- Turns the rotor of a busway switch through 50°. A spring throws it; if a contact sticks, the hand pushes it directly.
- Datum: the rotor's axis, seen from the rotor. The spring's pin lies at 0°, and angles run anticlockwise.
- Rotor: an 18 mm end with flats 10 mm apart, lying along -10° and 2.6 mm long. An M6 bolt with a 22 mm washer clamps the crank on it.
- Spring pin: 8 mm tenon at 55 mm. The spring pushes with an estimated 200 N, 4.8 mm outside the crank's face.
- Stop pin: 8 mm tenon at 24 mm and 55°.
- Hand drive: a notch 45 mm wide catches a 10 mm wide tail at 180°, up to 21.6 mm out, with 326 N.
- A fixed frame lies 2.25 mm inside the crank.
- Dry indoor use; 3,000 a year.

Everything that acts on the crank lies in or near one plane, so it is a flat plate: S355, laser-cut and zinc plated. It is 3 mm thick. The rotor's flats are only 2.6 mm long, so the washer clamps the plate and not the shaft's end.

The main arm is 27 mm wide. It leaves at least 4 mm of steel all round the rotor's seat. The spring pushes 6.3 mm off the plate's middle and bends the arm sideways. Beside the seat, where 16.7 mm of its width is left, that gives 200 × 6.3/25 mm³ = 50 MPa.

A short 18 mm wide arm carries the stop pin, with 5 mm of steel round its hole.

The tail reaches 29 mm from the axis, past the farthest point where the notch touches it. The load then acts 9.1 mm beyond the hub: 326 × 9.1/50 mm³ = 59 MPa. Keeping the tail 10 mm wide in the 45 mm notch leaves the spring free to throw the rotor ahead of the hand.

The part in CadQuery (millimetres):

```python
"""Crank."""

from math import atan2, cos, degrees, dist, radians, sin
import cadquery as cq


def polar(radius, angle, centre=(0, 0)):
    return centre[0] + radius * cos(radians(angle)), centre[1] + radius * sin(radians(angle))


def heading(start, end):
    return degrees(atan2(end[1] - start[1], end[0] - start[0]))


LEVER = 3
DRIVE_TENON_HOLE = 8.1
BAIL = (79, 203)
ROTOR, ROTOR_SWING, SHAFT, SHAFT_FLATS = (110, 159), 50, 18, 10
CRANK_ON = heading(ROTOR, BAIL) - ROTOR_SWING / 2
CRANK_R = 55
STOP_R = 24
STOP_ON = 180 - ROTOR_SWING / 2
CRANK_TAIL = 10


def bar(start, end, width):
    return (
        cq.Workplane("XY")
        .center((start[0] + end[0]) / 2, (start[1] + end[1]) / 2)
        .slot2D(dist(start, end) + width, width, heading(start, end))
        .extrude(LEVER)
    )


def holes(d, *points):
    return cq.Workplane("XY").pushPoints(points).circle(d / 2).extrude(LEVER)


def double_d(d, flats, angle=0):
    across = cq.Workplane("XY").rect(2 * d, flats).extrude(LEVER).rotate((0, 0, 0), (0, 0, 1), angle)
    return cq.Workplane("XY").circle(d / 2).extrude(LEVER).intersect(across)


stop = polar(STOP_R, STOP_ON - CRANK_ON)
crank = (
    bar((0, 0), (CRANK_R, 0), 27)
    .union(bar((0, 0), stop, 18))
    .union(bar((0, 0), (-24, 0), CRANK_TAIL))
    .cut(double_d(SHAFT + 0.2, SHAFT_FLATS + 0.15, 90 - CRANK_ON))
    .cut(holes(DRIVE_TENON_HOLE, (CRANK_R, 0), stop))
)

result = crank
```
